Over the air inlet of a ceiling fan unit stands a square frame, 435 mm outside, which houses an ionizing grid and carries a prefilter. I need its front wall, the one the prefilter slides in over. Volume: 1,500 a year.

Heights are from the frame's underside. It stands on M4 threaded seats in the housing's top, 200 mm either side of the centre line and 9 mm outside the frame. The two side walls are 60 mm high and butt against your part's inner face. Each has a 17 mm rim turned inward at the top, which leaves 401 mm between the rims. The prefilter, 430 x 430 x 21 mm, lies on these rims and on your part. Pushed home, its front edge is 4.1 mm inside your outer face. The grid reaches 55 mm high.

A hand changing the prefilter may lean on the part with 50 N. It is wiped with alcohol and must not rust or flake.

The wall needs a seat at the top for the prefilter and a foot at the bottom for its fixings, so it is a Z-shaped fold in 0.91 mm 304. It is laser-cut, folded, TIG-welded to the side walls and passivated, with no paint to flake.

The rim turns inward 17 mm at a height of 60 mm, level with the side walls' rims, so the prefilter lies 5 mm above the grid. The prefilter rests on 12.9 mm of it. Nothing stands above the rim, so the prefilter slides straight in. The rim is 400.5 mm long and fits between the side rims with 0.25 mm at each end.

The foot turns outward 16 mm, where a screwdriver reaches its two 4.5 mm holes from above without entering the grid.

If 100 mm of the rim takes the 50 N at its free edge, the bend sees 50 x 15.2 / (100 x 0.91² / 6) = 55 MPa, well under the 205 MPa yield.

The part in build123d (millimetres):

```python
"""Frame end."""

from build123d import *

THIN = 0.91
HEAVY = 2.28
M4_CLEAR = 4.5
SEAM = 0.25  # between flanges that meet
FRAME = 435
FRAME_H = 60
FRAME_RIM = 17
FRAME_FOOT = 16
FRAME_SCREW_X, FRAME_SCREW_OUT = 200, 9  # from the centre line, and out from the wall's outer face
UP = (0, 0, 1)
FOOT_SCREWS = [Pos(side * FRAME_SCREW_X, FRAME_SCREW_OUT) for side in (-1, 1)]


def strip(t, *points, radius=None):
    """Section of sheet with square bends: the points lie on one face, and the metal to the left of them."""
    face = [Vector(point) for point in points]
    legs = [(b - a).normalized() for a, b in zip(face, face[1:])]
    back = [p + Vector(UP).cross(a + b) * t for p, a, b in zip(face, [Vector(), *legs], [*legs, Vector()])]
    with BuildSketch() as section:
        Polygon(*face, *back[::-1], align=None)
        for a, b, *corners in zip(legs, legs[1:], face[1:], back[1:]):
            outside, inside = corners if a.cross(b).Z > 0 else corners[::-1]
            fillet(section.vertices().sort_by_distance(inside)[0], radius or t)
            fillet(section.vertices().sort_by_distance(outside)[0], (radius or t) + t)
    return section.sketch


def pierce(places, d):
    with Locations(*places):
        Cylinder(d / 2, 3 * HEAVY, mode=Mode.SUBTRACT)


with BuildPart() as end:
    with BuildSketch(Plane.YZ):
        add(strip(THIN, (FRAME_FOOT, THIN), (0, THIN), (0, FRAME_H - 2 * THIN - SEAM)))
    extrude(amount=FRAME / 2, both=True)
    with BuildSketch(Plane.YZ):
        add(strip(THIN, (0, FRAME_H / 2), (0, FRAME_H), (-FRAME_RIM, FRAME_H)))
    extrude(amount=FRAME / 2 - FRAME_RIM - SEAM, both=True)
    pierce(FOOT_SCREWS, M4_CLEAR)

result = end.part
```
